- Keep rain and ash off a power distribution board in an open aircraft belly, up to 45 °C outside.
- Datum: the board's centre, on the flat metal tray below it. The board is 110 × 220 mm and its top is 11.6 mm above the tray. Leave at least 30 mm above it for fuses and a relay.
- Up to eleven cables leave over each long edge, 17 mm apart and 16.6 mm above the tray.
- The cables pass through a bought rubber entry on each side. It needs a 196 × 22 mm opening with 6 mm corners, centred 20 mm up, in a 2 mm wall.
- The tray has an M5 thread on the board's long centreline, 131 mm each way from its centre.
- Water must not creep in along the tray. The cover must come off for a fuse change.
- 30 a year.

Thirty a year is too few for a moulding tool, so I print it in PA12 powder. That also gives the two side openings without slides or later cutting.

The hood is a box open at the bottom, 130 × 240 mm inside. This leaves 10 mm round the board for the plugs. It is 50 mm high with a 2 mm roof, so there are 36 mm over the board. The walls are 2 mm, as the rubber entries need.

Each long wall has its 196 × 22 mm opening from 9 to 31 mm up. The 9 mm of wall below keeps the rim whole, so a bead of silicone can seal it to the tray without a break.

One ear at each short end, 3 mm thick, takes an M5 screw in a 5.5 mm hole. Two screws hold it down, and the sealant does the sealing between them. To change a fuse, the cables must first be unplugged through the side openings, and the sealant is renewed afterwards. Corners are rounded, 8 mm upright and 4 mm round the roof.

CAD program (build123d, mm):

```python
"""Board hood. Its rim is bedded on the tray in a bead of silicone sealant."""

import math
from build123d import *

CLEAR = {3: 3.4, 4: 4.5, 5: 5.5, 6: 6.6, 8: 9, 10: 11, 12: 13}


def sin(degrees):
    return math.sin(math.radians(degrees))


def cos(degrees):
    return math.cos(math.radians(degrees))


def figure(*corners, plane=Plane.XY):
    """A closed outline. (x, y) is a corner, (x, y, r) a rounded one, and [x, y] a point that an arc between its neighbours passes through."""
    with BuildSketch(plane) as sketch:
        with BuildLine():
            ring = [*corners, corners[0]]
            for k, (a, b) in enumerate(zip(ring, ring[1:])):
                if isinstance(b, list):
                    ThreePointArc(a[:2], tuple(b), ring[k + 2][:2])
                elif not isinstance(a, list):
                    Line(a[:2], b[:2])
        make_face()
        for x, y, r in (c for c in corners if len(c) == 3):
            fillet(sketch.vertices().sort_by_distance((x, y, 0))[0], r)
    return sketch.sketch


def belt_round(*circles, plane=Plane.XY):
    """The outline of a string drawn tight round circles (x, y, r), which are listed anticlockwise."""
    normals = [math.degrees(math.atan2(b[1] - a[1], b[0] - a[0]) - math.acos((a[2] - b[2]) / math.dist(a[:2], b[:2])))
               for a, b in zip(circles, [*circles[1:], circles[0]])]
    corners = []
    for (x, y, r), first, last in zip(circles, [normals[-1], *normals], normals):
        start, middle, end = ((x + r * cos(a), y + r * sin(a)) for a in (first, first + (last - first) % 360 / 2, last))
        corners += [start, list(middle), end]
    return figure(*corners, plane=plane)


FOOT_T = 3
BOARD_L = 110
BOARD_W = 220
HOOD_H, HOOD_WALL, HOOD_GAP, HOOD_EAR = 50, 2, 10, 9
HOOD_NOTCH, HOOD_NOTCH_Z = (196, 22), 20


def hood_screws():
    return [(0, s * (BOARD_W / 2 + HOOD_GAP + HOOD_WALL + HOOD_EAR)) for s in (-1, 1)]


length, width = BOARD_L + 2 * HOOD_GAP, BOARD_W + 2 * HOOD_GAP
with BuildPart() as hood:
    with BuildSketch():
        RectangleRounded(length + 2 * HOOD_WALL, width + 2 * HOOD_WALL, 8)
    extrude(amount=HOOD_H)
    fillet(hood.edges().group_by(Axis.Z)[-1], 4)
    extrude(belt_round(*[(x, y, HOOD_EAR) for x, y in hood_screws()]), FOOT_T)
    with BuildSketch():
        RectangleRounded(length, width, 8 - HOOD_WALL)
        with Locations(*hood_screws()):
            Circle(CLEAR[5] / 2)
    extrude(amount=HOOD_H - HOOD_WALL, mode=Mode.SUBTRACT)
    with BuildSketch(Plane.YZ):  # cable ways in both long walls
        with Locations((0, HOOD_NOTCH_Z)):
            RectangleRounded(*HOOD_NOTCH, 6)
    extrude(amount=length, both=True, mode=Mode.SUBTRACT)

result = hood.part
```
